Needed 10,000 times a year, this nut joins a hand crank to the M12 end of a lead screw. Distances count from the screw's shoulder, on which the nut seats; the M12 stud reaches 20.5 mm beyond it. A fixed bearing loop, 16 mm bore and 24 mm outside, ends 0.2 mm behind the shoulder, and the nut pushes on its greased face with 2.9 kN while turning. A 5 mm thick steel crank arm with a 17.2 mm hole is welded to the nut's outer end and must sit centred. The nut passes up to 20 N m to the screw through a 4 × 24 mm spring pin, and must take a 24 mm spanner.

Bearing collar, spanner hexagon and seat for the arm lie in line, a shape that cold forming gives with little waste. Low-carbon C10C also welds well to the arm.

The collar is 21 mm in diameter and 3.5 mm long. It overlaps the loop's end face and keeps the hexagon's corners off it. The hexagon is 24 mm across flats and 17 mm long. The pin crosses its middle, 12 mm from the seat, and just fills the width across flats. At 20 N m each side of the pin shears with 20,000 / 12 = 1,670 N.

A 17 mm spigot, 2 mm long, centres the arm. The arm is 5 mm thick, so 3 mm of its hole stays free above the spigot for a ring of weld. The thread is tapped after welding, as the heat would distort it, and the pin hole is drilled with the screw once the nut is tight.

The part in OpenSCAD (millimetres):

```openscad
// Crank nut.

$fn = 96;

END_D = 12;
HEX_AF = 24;  // ISO 272 spanner size
HEX_L = 17;
ROLL_PIN_D = 4;
COLLAR_D = 21;  // the neck beside the hexagon is a thrust collar of the nut, wider than the screw
COLLAR_L = 3.5;
SPIGOT_D = 17;
SPIGOT_L = 2;
eps = 0.01;

// The turned outline that chamfers a hexagon's corners at 30 degrees.
module hexagon_rim(flats, height) {
    face = flats / 2 - 0.2;
    rim = 0.58 * flats;
    drop = (rim - face) * tan(30);
    polygon([
        [0, 0], [face, 0], [rim, drop],
        [rim, height - drop], [face, height], [0, height]
    ]);
}

module hexagon(flats, height) {
    intersection() {
        cylinder(r = flats / 2 / cos(30), h = height, $fn = 6);
        rotate_extrude() hexagon_rim(flats, height);
    }
}

difference() {
    union() {
        cylinder(d = COLLAR_D, h = COLLAR_L + eps);
        translate([0, 0, COLLAR_L]) hexagon(HEX_AF, HEX_L);
        translate([0, 0, COLLAR_L + HEX_L - eps])
            cylinder(d = SPIGOT_D, h = SPIGOT_L + eps);
    }
    translate([0, 0, -eps])
        cylinder(d = END_D, h = COLLAR_L + HEX_L + SPIGOT_L + 2 * eps);
    translate([0, 0, COLLAR_L + HEX_L / 2])
        rotate([90, 0, 0])
            cylinder(d = ROLL_PIN_D, h = HEX_AF + 2, center = true);
}
```
